Four of these posts hold the upper deck of a small robot 80 mm above the lower one, so 8,000 are needed a year. Each deck is 2 mm sheet with a 3.4 mm hole on the post's axis, and an M3 × 8 screw comes through each from outside.

A post carries up to 25 N in compression, and it is pulled when someone lifts the robot by its top. Students open the decks often, with ordinary hand tools, and the post must not spin while they do. Around the axis there is 6 mm of free deck. The robot is used in dry rooms, and the posts are in plain view.

The threads decide the material. They are opened again and again, so I prefer brass to aluminium, and C360 cuts and taps cleanly. Hexagon bar gives the spanner its flats without milling: it is sawn, faced to 80 mm, tapped at both ends and nickel plated for looks.

5.5 mm across flats takes a common spanner and leaves 1.25 mm of wall round the M3 thread. Its corners lie 3.2 mm from the axis, well inside the free deck. 25 N on about 19 mm² at the threaded end is 1.3 MPa, so load doesn't set the size.

Behind the 2 mm deck a screw reaches 6 mm into the post. The thread is 8 mm deep, with 2 mm more for the tap drill, so the screw clamps before it bottoms.

CAD program (OpenSCAD, mm):

```openscad
// Pillar.

$fn = 96;

PITCH = 0.5;  // M3
PILLAR_L = 80;
PILLAR_AF = 5.5;
PILLAR_THREAD = 8;
eps = 0.01;

// A blind tapped hole from z = 0 down, with the tap drill's run-out.
module tapped(d, pitch, depth) {
    translate([0, 0, -depth])
        cylinder(d = d, h = depth + eps);
    translate([0, 0, -depth - 4 * pitch])
        cylinder(d = d - pitch, h = depth + 4 * pitch + eps);
}

difference() {
    cylinder(r = PILLAR_AF / 2 / cos(30), h = PILLAR_L, $fn = 6);
    translate([0, 0, PILLAR_L])
        tapped(3, PITCH, PILLAR_THREAD);
    rotate([180, 0, 0])
        tapped(3, PITCH, PILLAR_THREAD);
}
```
